- The lower half of an air shower's door is hollow, with a thin stainless skin on each face. This part stands upright between the skins and keeps them from drumming and denting.
- The skins' inner faces are 34 apart.
- Measured from the middle of the panel's height, the skins are flat to 427 up and down. Beyond that they curve into their edges.
- Two of these parts share a panel 760 wide, at 125 either side of its middle.
- No mark may show on the outside of the skins.
- Load: a knee, 300 N, on either face.
- The cavity is closed once the second skin is on.
- 1,200 a year, four in each booth.

No mark may show outside, which rules out spot welds, so the rib is bonded and needs broad faces for the adhesive. A channel has them: two flanges of 20, one on each skin, joined by a web that bridges the gap.

A channel 34 wide would fill the whole gap, which leaves no room for the adhesive. With adhesive on both flanges, or a fold a few tenths too wide, it would push the skins out and show outside. The channel is therefore 33 wide, which leaves 0.5 on each side for a gap-filling elastic adhesive, laid on both flanges before the second skin closes the cavity.

It is folded from 1 mm 304 with an inside radius of 2. The metal matches the skins, so moisture in the cavity starts no galvanic corrosion.

The web carries the knee from one skin to the other. Taking 50 mm of its length, it would buckle at π² x 200,000 x 4.2 / 33² = about 7.6 kN, far above 300 N. Thickness is therefore set by handling and folding rather than by strength.

The length is 840. Each end stops 7 short of the skins' curved edges, so the flanges lie flat throughout.

The part in FreeCAD (millimetres):

```python
"""Door rib."""

import math

import FreeCAD as App
import Part
from FreeCAD import Vector

THIN, THIN_R = 1, 2  # sheet and inside bend radius for door skins, partitions, roof cover and stiffeners
TAB = 20
DOOR_T = 40
SKIN_RECESS = 2
DOOR_RIB_L = 840
BOND_T = 0.5  # adhesive between each flange and its skin


def u_line(x, y, height, r):
    """The edges of a U from its left tip to its right tip, with its bends rounded."""
    k = r * (1 - math.sqrt(0.5))
    return [
        Part.LineSegment(Vector(-x, height, 0), Vector(-x, y + r, 0)).toShape(),
        Part.Arc(Vector(-x, y + r, 0), Vector(-x + k, y + k, 0), Vector(-x + r, y, 0)).toShape(),
        Part.LineSegment(Vector(-x + r, y, 0), Vector(x - r, y, 0)).toShape(),
        Part.Arc(Vector(x - r, y, 0), Vector(x - k, y + k, 0), Vector(x, y + r, 0)).toShape(),
        Part.LineSegment(Vector(x, y + r, 0), Vector(x, height, 0)).toShape(),
    ]


def channel(width, height, t, r):
    """A U section with its back on y = 0."""
    x = width / 2
    outer = u_line(x, 0, height, r + t)
    inner = u_line(x - t, t, height, r)
    right_tip = Part.LineSegment(Vector(x, height, 0), Vector(x - t, height, 0)).toShape()
    left_tip = Part.LineSegment(Vector(-x + t, height, 0), Vector(-x, height, 0)).toShape()
    return Part.Face(Part.Wire([*outer, right_tip, *inner[::-1], left_tip]))


section = channel(DOOR_T - 2 * (SKIN_RECESS + THIN + BOND_T), TAB, THIN, THIN_R)
section.translate(Vector(0, 0, -DOOR_RIB_L / 2))

result = section.extrude(Vector(0, 0, DOOR_RIB_L))
Part.show(result)
```
